The goods bin of a hotel robot needs an outer skin, seen from the front and both sides, where no joint may show. From the floor midway between the wheels (x forward), an inner box 250 mm wide and 431 mm high, centred 487.5 mm up, ends in front at x 178; four screws come forward through that wall at y ±95, 312.5 and 662.5 mm up. Two rubber pads carry the skin at x 112, y ±137, with their tops 260 mm up. Side covers stand at y ±183 and show it through windows that begin at x −96. A lamp cover hangs 731 mm up, and the roof above reaches x 217. Through the four screws the skin also bears the front end of the loaded box, up to 360 N in shocks, and it is bumped by bags and trolleys. 2,000 a year.

A front and two sides without a joint mean one deep shell, open at the back, and this number pays for its mould. ABS moulds well at this size and takes paint.

The shell runs from x 199 back to −118, past the windows' rear edge. The wall is 3.5 mm. All sides widen towards the open end by 0.6°, so that it leaves the core; it grows from 340 mm wide in front to about 346 mm at the back, still 10 mm inside the side covers.

The front is slightly bowed, with R35 upright corners, and the top and bottom edges are rounded too. Four bosses inside the front reach back to the inner box and take its screws and its load, so no fastener shows; their strength in shocks is to be tested. The melt enters at the middle of the front and runs evenly round the core; the mark is sanded flush before painting.

CAD program (CadQuery, mm):

```python
"""Bin skin."""

import math
import cadquery as cq

BOSS_D, PILOT_D, BOSS_DRAFT = 7, 2.8, 0.6  # bosses for 3.5 thread-forming screws
BIN_FRONT, BIN_REAR, BIN_HALF, BIN_Z, BIN_R, BIN_BOW, BIN_WALL = 199, -118, 170, (260, 727), 35, 2000, 3.5
BIN_DRAFT = 0.6
DOOR_MID = 487.5  # middle height of the inner box and its four screws
LINER_FRONT = 178
SKIN_SCREWS = [(s * 95, DOOR_MID + z) for s in (1, -1) for z in (-175, 175)]


def tan(degrees):
    return math.tan(math.radians(degrees))


def polar(radius, degrees):
    return radius * math.cos(math.radians(degrees)), radius * math.sin(math.radians(degrees))


def corner_x(half, end, radius, bow):
    """Where the centre of a corner lies when the end is bowed."""
    return end - bow + math.sqrt((bow - radius) ** 2 - (half - radius) ** 2)


def bin_form(t):
    rear, radius = BIN_REAR - t, BIN_R - t
    cx, cy = corner_x(BIN_HALF, BIN_FRONT, BIN_R, BIN_BOW), BIN_HALF - BIN_R
    start = math.degrees(math.asin(cy / (BIN_BOW - BIN_R)))
    left = []
    for angle in (start, 45, 90 - BIN_DRAFT):
        dx, dy = polar(radius, angle)
        left.append((cx + dx, cy + dy))
    left.append((rear, left[2][1] + (left[2][0] - rear) * tan(BIN_DRAFT)))
    right = [(x, -y) for x, y in left]
    section = (
        cq.Workplane("XY", origin=(0, 0, BIN_Z[0] - 10))
        .moveTo(*right[0])
        .threePointArc((BIN_FRONT - t, 0), left[0])
        .threePointArc(left[1], left[2])
        .lineTo(*left[3])
        .lineTo(*right[3])
        .lineTo(*right[2])
        .threePointArc(right[1], right[0])
        .close()
        .extrude(BIN_Z[1] - BIN_Z[0] + 20)
    )

    # top and bottom spread toward the rear by the draft
    x0, x1 = BIN_FRONT + 1, rear - 1
    low, high = BIN_Z[0] + t, BIN_Z[1] - t
    spread = (x0 - x1) * tan(BIN_DRAFT)
    side = (
        cq.Workplane("XZ")
        .polyline([(x0, low), (x0, high), (x1, high + spread), (x1, low - spread)])
        .close()
        .extrude(200, both=True)
    )
    return (
        section.intersect(side)
        .faces(">Z").edges("not <X").fillet(9 - t)
        .faces("<Z").edges("not <X").fillet(5 - t)
    )


def make_bin_skin():
    screws = cq.Workplane("YZ", origin=(LINER_FRONT, 0, 0)).pushPoints(SKIN_SCREWS)
    bosses = screws.circle(BOSS_D / 2).extrude(BIN_FRONT - BIN_WALL - 1 - LINER_FRONT, taper=-BOSS_DRAFT)
    pilots = screws.circle(PILOT_D / 2).extrude(BIN_FRONT - BIN_WALL - 3 - LINER_FRONT)
    return bin_form(0).cut(bin_form(BIN_WALL)).union(bosses).cut(pilots)


result = make_bin_skin()
```
